This is the cooking vessel of a stir-fry machine: an open drum that turns about its own axis and is heated from outside by an induction coil. Datum: outer face of its base, z towards the mouth.

- Batch: 3.5 kg, 5 litres, held with the axis 30° above level.
- Speed up to 47 rpm; wall at 250 °C.
- Coil below the drum, z 23 to 239, its face at radius 183.
- Two rollers, 40 mm in diameter, run on the outside from z 285 to 297. Their axes are at radius 192.
- Fixed guide bars reach in to radius 173.9 behind z 275.
- A hub is welded to the base from behind. Its 32 mm spigot locates in the drum, and its flange is 78 mm.
- The drum goes in and out through a 352 mm opening at z 275.
- Food must pour cleanly over the lip and not stick.
- 400 a year.

The coil heats the wall itself, so the steel must be magnetic: stainless 430, where 304 would couple poorly. A round shell at this volume is spun from a flat blank over one former, without a seam for food to catch in.

The rollers fix the outside at 344 mm. With a 2 mm wall the inside is 340 mm, the coil gap is 11 mm and the guide bars are cleared by about 2 mm. An inside depth of 321 mm holds about 6 litres at 30°, against the 5 required.

The base runs into the wall with a 50 mm inside radius, which suits spinning and lets food slide round. The wall stays straight past the rollers, to about z 309. Then it flares over a 12 mm radius to a 370 mm rim, which leads the pour away from the outside. A 32.2 mm hole centres the hub's spigot. PTFE goes on after welding.

The model, in FreeCAD:

```python
"""Drum. z = 0 is the outside of its base."""

import math

import FreeCAD as App
import Part
from FreeCAD import Vector

DRUM_D, DRUM_T, DRUM_L, DRUM_BASE_R, RIM_D, RIM_R = 340, 2, 323, 50, 370, 12  # depth and wall
DRUM_HUB_SPIGOT = 32
DRUM_HOLE = DRUM_HUB_SPIGOT + 0.2


def skin(r, bottom, top, base_r, rim_r):
    """One face of the folded sheet in section, from the hole to the rim."""
    c = math.sqrt(0.5)
    base = Vector(r - base_r, 0, bottom + base_r)
    rim = Vector(r + rim_r, 0, top - rim_r)
    p = [
        Vector(DRUM_HOLE / 2, 0, bottom),
        Vector(base.x, 0, bottom),
        Vector(r, 0, base.z),
        Vector(r, 0, rim.z),
        Vector(rim.x, 0, top),
        Vector(RIM_D / 2, 0, top),
    ]
    return [
        Part.LineSegment(p[0], p[1]).toShape(),
        Part.Arc(p[1], base + Vector(base_r * c, 0, -base_r * c), p[2]).toShape(),
        Part.LineSegment(p[2], p[3]).toShape(),
        Part.Arc(p[3], rim + Vector(-rim_r * c, 0, rim_r * c), p[4]).toShape(),
        Part.LineSegment(p[4], p[5]).toShape(),
    ]


r = DRUM_D / 2 + DRUM_T
outside = skin(r, 0, DRUM_L - DRUM_T, DRUM_BASE_R + DRUM_T, RIM_R)
inside = skin(r - DRUM_T, DRUM_T, DRUM_L, DRUM_BASE_R, RIM_R + DRUM_T)
rim_edge = Part.makeLine(Vector(RIM_D / 2, 0, DRUM_L - DRUM_T), Vector(RIM_D / 2, 0, DRUM_L))
hole_edge = Part.makeLine(Vector(DRUM_HOLE / 2, 0, DRUM_T), Vector(DRUM_HOLE / 2, 0, 0))

section = Part.Face(Part.Wire(outside + [rim_edge] + inside[::-1] + [hole_edge]))
drum = section.revolve(Vector(0, 0, 0), Vector(0, 0, 1), 360)

result = drum
Part.show(result)
```
